Upper housing of a servo, and its mount. x runs from the output axis, z from the joint below.

- Joint: 40 × 20 mm, R1.5, centred on x = 10. The case below has a lip 0.9 mm in and 0.9 mm high.
- Four 1.7 mm thread-forming screws on 35 × 15 mm end at z = 5.9.
- The mounting plate lies at z = 0, with four M4 screws on 49 × 10 mm.
- x = 0: ball bearing 6 × 10 × 3 at z = 10.2 to 13.2. The horn sweeps above 14.7. Wheel 17.6 across, z = 3.6 to 7.2.
- x = 11.1: bush 4 × 2, lower face at 9.9; pin top at 12.1. Wheel 14.9 across, z = 7.9 to 9.8.
- x = 20.1: 1.5 mm pin, sliding, top at 12.1. Its pinion, 3.0 across the roots, ends at 9.8 and needs a stop.
- Stall: 160 N on the bearing, 167 N on the bush, 1.67 N·m into the mount.
- 50,000 a year; posted in bags.

The cover holds the upper ends of three axes, so their centres matter most. It is moulded in glass-filled nylon; the two pin seats are then milled in one set-up from the bearing's seat, which is 9.94 mm for a press fit.

The big wheel takes 17.6 of the 20 mm, so the side walls are only 0.85 mm thick. The roof is 1.2 mm thick and steps up in a hump, 1.3 mm thick, over the upper gears and the bearing. Bosses round the bearing, bush and pin rise from it and stay below the horn.

A pad 2.8 mm across stops the pinion after 0.2 mm. It lies inside the tooth roots and clears the neighbouring wheel by 0.16 mm.

Corner columns take the screws 4.9 mm deep, points included. The mount's screws sit about 25 mm from their centre, so the torque puts only 1.67 / (4 × 0.025) = 17 N on each. The ears are 2.5 mm thick, with a gusset over each against knocks.

The model, in CadQuery:

```python
"""Top cover. Drawn at its place on the servo: the output axis is at x = -10 and the joint at z = 26.4."""

import math
import cadquery as cq

LENGTH, WIDTH, HEIGHT, CORNER = 40, 20, 40.5, 1.5
DECK_Z = 26.4
DRAFT = 0.5
COVER_WALL = 1.2
EDGE = 0.3  # round of the case's shoulder
LEAD_IN = 0.3
LIP_INSET = 0.9
LIP_HEIGHT = 0.9
LIP_PLAY, LIP_END_PLAY = 0.05, 0.15  # a side: the lip holds the top cover across the case, and the shaft and pins set it lengthwise
SCREW_X, SCREW_Y = 17.5, 7.5
CORNERS = [(i * SCREW_X, j * SCREW_Y) for i in (-1, 1) for j in (-1, 1)]
PAD_D = 3.5
PILOT_D = 1.35
CASE_SCREW_L = 30
TIP_ROOM = 0.8
END_PLAY = 0.2  # of all that is shut in between two mouldings
FLOOR_ROUND = 0.3
SEAT_PRESS = 0.06
HEAD_SEAT_Z = 2.3
PINION_2, WHEEL_3 = (0.3, 12, 0.2, 0.04), (0.3, 48, -0.2, 0)
PINION_3, OUTPUT_WHEEL = (0.4, 13, 0.25, 0.04), (0.4, 42, 0, 0)


def centres(pinion, wheel):
    return pinion[0] * ((pinion[1] + wheel[1]) / 2 + pinion[2] + wheel[2])


def tip_r(gear):
    return gear[0] * (gear[1] / 2 + 1 + gear[2])


OUTPUT_X = -10
MIDDLE_X = OUTPUT_X + centres(PINION_3, OUTPUT_WHEEL)
FAR_X = MIDDLE_X + centres(PINION_2, WHEEL_3)
PIN_TOP = 38.5
COVER_SOCKET_D = 1.55
BUSH_D = 4
BUSH_L = 2
BREAK = 0.1  # half the lead-in of the pins' seats
WHEEL_3_Z = 34.3
WHEEL_3_T = 1.9
TRAIN_TOP = WHEEL_3_Z + WHEEL_3_T
PINION_3_SUNK = 0.1
OUTPUT_T = 3.6
SHOULDER_TOP = 36.4
BEARING_D = 10
BEARING_W = 3
UPPER_BEARING_Z = SHOULDER_TOP + END_PLAY
THRUST_PAD_D = 2.8
SHELF_Z, GEAR_ROOM = 35.4, 0.25
ROOF_Z, TOWER_D, SHAFT_HOLE = 37.9, 12.6, 7.6
SOCKET_BOSS_D, BUSH_BOSS_D, SOCKET_BOSS_TOP = 4, 6.4, 40
EAR_SPAN, EAR_W, EAR_T = 54, 18, 2.5
MOUNT_X, MOUNT_Y, MOUNT_D, MOUNT_SLOT = 24.5, 5, 4.3, 2.4  # standard servo pattern, 49 x 10


def level(z):
    return cq.Workplane("XY", origin=(0, 0, z))


def lean(height, angle=DRAFT):
    return height * math.tan(math.radians(angle))


def drafted(sketch, z0, z1, angle=DRAFT):
    """A sketch at level z0, extruded to z1; it shrinks on the way by the draft angle, or grows if that is negative."""
    return level(z0).placeSketch(sketch).extrude(z1 - z0, taper=angle)


def rounded(length, width, r):
    return cq.Sketch().rect(length, width).vertices().fillet(r).reset()


def case_outline(inset):
    return rounded(LENGTH - 2 * inset, WIDTH - 2 * inset, max(CORNER - inset, 0.9))


def turned(points):
    """A solid of revolution about Z through (radius, z) points."""
    return cq.Workplane("XZ").polyline(points).close().revolve(360, (0, 0), (0, 1))


def cored(d, z0, z1):
    """A core pin, d across at z0, that tapers toward z1."""
    return turned([(0, z0), (d / 2, z0), (d / 2 - lean(abs(z1 - z0)), z1), (0, z1)])


COVER_BUSH_Z = TRAIN_TOP - PINION_3_SUNK + END_PLAY
COVER_SEATS = [(MIDDLE_X, BUSH_D, UPPER_BEARING_Z, COVER_BUSH_Z + BUSH_L), (FAR_X, COVER_SOCKET_D, TRAIN_TOP + END_PLAY, PIN_TOP + END_PLAY)]


def pin_seat(d, mouth, floor):
    """A flat-floored seat with its lead-in."""
    r, lead = d / 2, 2 * BREAK
    return turned([(0, mouth), (r + lead, mouth), (r, mouth + lead), (r, floor), (0, floor)])


def hump_outline(wall):
    """Round gear 3, the pinion of gear 2 and the upper bearing."""
    circles = [(OUTPUT_X, TOWER_D / 2 - COVER_WALL + 0.5), (MIDDLE_X, tip_r(WHEEL_3) + GEAR_ROOM), (FAR_X, tip_r(PINION_2) + COVER_WALL)]
    slant_0, slant_1 = [math.acos((r0 - r1) / (x1 - x0)) for (x0, r0), (x1, r1) in zip(circles, circles[1:])]
    middle = (slant_0 + slant_1) / 2

    def on(i, angle):
        x, r = circles[i]
        return x + (r + wall) * math.cos(angle), (r + wall) * math.sin(angle)

    outline = (
        cq.Workplane("XY")
        .moveTo(*on(0, -slant_0))
        .lineTo(*on(1, -slant_0))
        .threePointArc(on(1, -middle), on(1, -slant_1))
        .lineTo(*on(2, -slant_1))
        .threePointArc(on(2, 0), on(2, slant_1))
        .lineTo(*on(1, slant_1))
        .threePointArc(on(1, middle), on(1, slant_0))
        .lineTo(*on(0, slant_0))
        .threePointArc(on(0, math.pi), on(0, -slant_0))
        .close()
    )
    return cq.Sketch().face(outline.val())


def top_cover_room():
    """All that opens to the underside of the top cover, at its place on the servo."""
    inset, ceiling, foot = LIP_INSET - LIP_PLAY, SHELF_Z - COVER_WALL, DECK_Z + LIP_HEIGHT + 0.1
    seat, seat_top = (BEARING_D - SEAT_PRESS) / 2, UPPER_BEARING_Z + BEARING_W
    room = drafted(case_outline(inset), DECK_Z, ceiling).faces(">Z").edges().fillet(FLOOR_ROUND)
    lip = rounded(LENGTH - 2 * (LIP_INSET - LIP_END_PLAY), WIDTH - 2 * inset, LIP_INSET)
    room = room.union(level(DECK_Z).placeSketch(lip).extrude(foot - DECK_Z))
    # Corner columns take the case screws' threads; they stop just over the lip, so that the rim seats
    column = drafted(rounded(2 * PAD_D, 2 * PAD_D, PAD_D / 2), foot, ceiling, -DRAFT)
    for x, y in CORNERS:
        room = room.cut(column.translate((x + math.copysign(PAD_D / 2, x), y + math.copysign(PAD_D / 2, y), 0)))
    pilot = cored(PILOT_D, foot, HEAD_SEAT_Z + CASE_SCREW_L + TIP_ROOM)
    for x, y in CORNERS:
        room = room.union(pilot.translate((x, y, 0)))
    wheel_room = cored(2 * (tip_r(OUTPUT_WHEEL) + GEAR_ROOM + lean(OUTPUT_T)), foot, ceiling)
    room = room.union(wheel_room.translate((OUTPUT_X, 0, 0)))
    room = room.union(drafted(hump_outline(0), ceiling, UPPER_BEARING_Z).faces(">Z").edges().fillet(FLOOR_ROUND))
    bearing_seat = turned([(0, UPPER_BEARING_Z), (seat + LEAD_IN, UPPER_BEARING_Z), (seat, UPPER_BEARING_Z + LEAD_IN), (seat, seat_top),
                           (SHAFT_HOLE / 2, seat_top), (SHAFT_HOLE / 2, HEIGHT), (0, HEIGHT)])
    room = room.union(bearing_seat.translate((OUTPUT_X, 0, 0)))
    # Thrust pad over gear 2, the pins' seats, and the pocket over the middle pin's end
    room = room.cut(level(TRAIN_TOP + END_PLAY).center(FAR_X, 0).circle(THRUST_PAD_D / 2).extrude(UPPER_BEARING_Z - TRAIN_TOP - END_PLAY))
    for x, d, mouth, floor in COVER_SEATS:
        room = room.union(pin_seat(d, mouth, floor).translate((x, 0, 0)))
    return room.union(cored(BUSH_D / 2, UPPER_BEARING_Z, PIN_TOP + END_PLAY).translate((MIDDLE_X, 0, 0)))


cover = drafted(case_outline(0), DECK_Z, SHELF_Z).faces(">Z").edges().fillet(EDGE)
cover = cover.union(drafted(hump_outline(COVER_WALL), SHELF_Z, ROOF_Z).faces(">Z").edges().fillet(EDGE))
for x, d, top in ((OUTPUT_X, TOWER_D, HEIGHT), (MIDDLE_X, BUSH_BOSS_D, SOCKET_BOSS_TOP), (FAR_X, SOCKET_BOSS_D, SOCKET_BOSS_TOP)):
    boss = cq.Solid.makeCone(d / 2, d / 2 - lean(top - ROOF_Z, 2), top - ROOF_Z, cq.Vector(x, 0, ROOF_Z))
    cover = cover.union(cq.Workplane(obj=boss))

# Mounting ears with open holes, and a gusset over each
ears = (
    rounded(EAR_SPAN, EAR_W, 1)
    .rarray(2 * MOUNT_X, 2 * MOUNT_Y, 2, 2)
    .circle(MOUNT_D / 2, mode="s")
    .reset()
    .rarray(EAR_SPAN, 2 * MOUNT_Y, 2, 2)
    .rect(MOUNT_D, MOUNT_SLOT, mode="s")
    .reset()
)
cover = cover.union(level(DECK_Z).placeSketch(ears).extrude(EAR_T))
foot, ear = EAR_SPAN / 2 - 1, DECK_Z + EAR_T
gussets = (
    cq.Workplane("XZ")
    .polyline([(-foot, ear), (foot, ear), (LENGTH / 2 - 0.5, ear + EAR_T), (0.5 - LENGTH / 2, ear + EAR_T)])
    .close()
    .extrude(COVER_WALL / 2, both=True)
)
cover = cover.union(gussets).cut(top_cover_room())

result = cover
```
